- Soft end stop for a prosthetic knee at full bend, felt each time the wearer kneels.
- It rests on a metal carrier; the carrier's seat face is the datum.
- The seat is 12 mm high and lies between two cheeks 21 mm apart. The corners at their feet have a radius of 3 mm, so 15 mm of its width is flat. It has two through holes of 3 mm, side by side at mid-height and 8 mm apart, in a wall 4 mm thick.
- The rod's eye, rounded to 8.5 mm radius and 17 mm wide, must first touch it 6.4 mm from the datum.
- After a further 1.1 mm of squeeze, metal stops take over.
- A clinic changes the knee's range by swapping this part by hand, without reaching behind the carrier.
- Sweat and damp; 1,500 a year, with others of different reach.

Swapping by hand rules out screws and glue, so cushion and fixing are one moulding in TPU: soft enough to cushion, tough enough for barbs that are pulled out and pushed in again. It has to be a polyether grade, as polyester TPU breaks down in warm damp.

The pad is 14.8 x 12 mm, which keeps it on the flat of the seat and leaves 3 mm to each cheek for the rubber to bulge. Its thickness of 6.4 mm sets the angle where the bend ends. The 1.1 mm of squeeze is then 17% of the thickness, and the metal stops keep it from going further. A shorter range needs only a thicker pad, but the metal stops stay where they are. For 120 degrees the pad is 10.1 mm thick, and they take over only after 4.9 mm of squeeze, 48% of it. That pad has to hold the kneeling wearer by itself, so its squeeze under that load must be measured before it is supplied.

Two pegs hold it and stop it turning. Each is 3.1 mm at its root, slightly tight in the hole, and has a barb of 3.4 mm just behind the 4 mm wall. The tips narrow to 2 mm, so they find the holes from the front. The sides of the pad taper by 2 degrees to leave the mould.

The part in CadQuery (millimetres):

```python
"""Bending stop. A pad for the rod's eye. Its barbed pegs pull out of the stop block by hand when it is exchanged.

The block's seat face, the datum, lies at y = -4. The pad rises from it toward +y, and the pegs run toward -y; z = 0 is at mid-height.
"""

import math
import cadquery as cq

A_Z, B_Z = 257, 82  # pivot A, head to frame; pivot B, frame to cylinder body
A_Y = 12  # A lies behind the line of the weight, which holds the knee straight
LEVER_Y, LEVER_Z = 22, 12  # pivot C, rod to head, behind and above A: the lever is 21 when straight, 15 at 90 degrees, and dead past the full bend
ROD_Y, C_Z = A_Y + LEVER_Y, A_Z + LEVER_Z
FULL_BEND = 130
STOP_HALF, STOP_HEIGHT, STOP_PEG_X, STOP_PEG_D = 7.4, 12, 4, 3
STOP_WEB = (-8, -4)
EYE_R = 8.5
SIDES = (-1, 1)


def linkage(bend):
    """How far the rod moves, negative as it sinks, and the frame rocks back when the knee bends."""
    s, c = math.sin(math.radians(bend)), math.cos(math.radians(bend))
    link, y = math.hypot(A_Y, A_Z - B_Z), ROD_Y - LEVER_Y * c - LEVER_Z * s
    return B_Z + math.sqrt(link ** 2 - y ** 2) - (LEVER_Y * s - LEVER_Z * c) - C_Z, math.degrees(math.asin(y / link) - math.asin(A_Y / link))


def stop_face(bend, radius):
    """The y in the frame that a round of this radius about C reaches. The stop for 120 degrees is the same piece with stop_face(120, EYE_R)."""
    turn = math.radians(bend - linkage(bend)[1])
    return A_Y + LEVER_Y * math.cos(turn) + LEVER_Z * math.sin(turn) - radius


r, (back, seat) = STOP_PEG_D / 2, STOP_WEB
part = (
    cq.Workplane("ZX", origin=(0, seat, 0))
    .placeSketch(cq.Sketch().rect(STOP_HEIGHT, 2 * STOP_HALF).vertices().fillet(2))
    .extrude(stop_face(FULL_BEND, EYE_R) - seat, taper=2)
)
peg = (
    cq.Workplane("XY")
    .polyline([
        (0, seat),
        (r + 0.05, seat),
        (r, back),
        (r + 0.22, back - 0.1),
        (r - 0.5, back - 1.8),
        (0, back - 1.8),
    ])
    .close()
    .revolve(360, (0, 0, 0), (0, 1, 0))
)
for s in SIDES:
    part = part.union(peg.translate((s * STOP_PEG_X, 0, 0)))

result = part
```
